The operator pulls a saw's head down by a grip, and this part joins the grip to the head. All sizes lie in one upright plane; the datum is the mouth of the head's socket, with the head up.

- Socket: 25.1 mm bore, 32 mm deep. Its axis leans 37° from upright towards the operator. A locking screw with a 5.5 mm tip enters from the side, 18 mm below the mouth.
- Grip: its lower end is 33 mm nearer the operator and 148 mm higher than the datum. Its axis leans 17° away from him. It takes 62 mm of a 25 mm round, and has 5.8 mm pegs on both sides, 30 mm from its lower end.
- A 6 mm cable runs from socket to grip, out of sight.
- 100 N at the grip's middle, 219 mm from the mouth.
- Oily hands. 400 a year.

The cable calls for a tube, and the two axes differ by 54°, so it is one bent piece. I take mild steel tube of 25 mm with a 2 mm wall. At the socket's mouth the bending is 100 N x 219 mm = 21.9 N·m, and 21,900 / 770 mm³ = 28 MPa. The 21 mm bore lets the cable pass the screw and the pegs.

The bend has a 100 mm radius, four times the diameter, so the tube keeps its round section and the cable pulls through easily. Straight lengths of 74 and 88 mm lie on either side. They give the bender something to grip, and keep the parts inside socket and grip truly straight.

A 6 mm hole goes through both walls at each end, 14 mm from the socket end and 32 mm from the grip end. Screw and pegs enter them, so the grip can neither turn nor pull off. The tube is painted only between socket and grip. The socket leaves 0.1 mm on the diameter, and a coat of 0.06 mm would take 0.12 mm, so 32 mm at the socket end and 62 mm at the grip end are masked and stay bare.

The part in FreeCAD (millimetres):

```python
"""Handle tube, with the head up.

The origin is the head's pivot: X away from the operator, Y up, Z to his right.
The mouth of the socket is at TUBE_AT.
"""

import FreeCAD as App
import Part
from FreeCAD import Vector
from math import cos, radians, sin, tan


def polar(r, angle, centre=(0, 0)):
    return centre[0] + r * cos(radians(angle)), centre[1] + r * sin(radians(angle))


TUBE_D, TUBE_AT, TUBE_ANGLE, TUBE_BEND, TUBE_R, TUBE_IN, TUBE_PEG, TUBE_LEGS = 25, (-117, 313, 76), 127, 54, 100, 32, 14, (42, 88)
GRIP_IN = 62
GRIP_PEG = 30
GRIP_ANGLE = TUBE_ANGLE - TUBE_BEND
TUBE_SCREW = polar(TUBE_PEG - TUBE_IN, TUBE_ANGLE, TUBE_AT)

TUBE_START = polar(-TUBE_IN, TUBE_ANGLE, TUBE_AT)
BEND_START = polar(TUBE_LEGS[0], TUBE_ANGLE, TUBE_AT)
TUBE_KNEE = polar(TUBE_R * tan(radians(TUBE_BEND / 2)), TUBE_ANGLE, BEND_START)
BEND_END = polar(TUBE_R * tan(radians(TUBE_BEND / 2)), GRIP_ANGLE, TUBE_KNEE)
TUBE_END = polar(TUBE_LEGS[1], GRIP_ANGLE, BEND_END)
GRIP_SCREW = polar(GRIP_PEG - GRIP_IN, GRIP_ANGLE, TUBE_END)

BEND_CENTRE = polar(TUBE_R, TUBE_ANGLE - 90, BEND_START)
BEND_MIDDLE = polar(TUBE_R, TUBE_ANGLE + 90 - TUBE_BEND / 2, BEND_CENTRE)

start, bend_start, bend_middle, bend_end, end = [
    Vector(x, y, TUBE_AT[2]) for x, y in (TUBE_START, BEND_START, BEND_MIDDLE, BEND_END, TUBE_END)
]
path = Part.Wire([
    Part.LineSegment(start, bend_start).toShape(),
    Part.Arc(bend_start, bend_middle, bend_end).toShape(),
    Part.LineSegment(bend_end, end).toShape(),
])


def rod(radius):
    profile = Part.Wire([Part.makeCircle(radius, start, bend_start - start)])
    return path.makePipeShell([profile], True, False)


tube = rod(TUBE_D / 2).cut(rod(TUBE_D / 2 - 2))

screw_holes = [
    Part.makeCylinder(6 / 2, 2 * TUBE_D, Vector(x, y, TUBE_AT[2] - TUBE_D))
    for x, y in (TUBE_SCREW, GRIP_SCREW)
]

result = tube.cut(screw_holes)
Part.show(result)
```
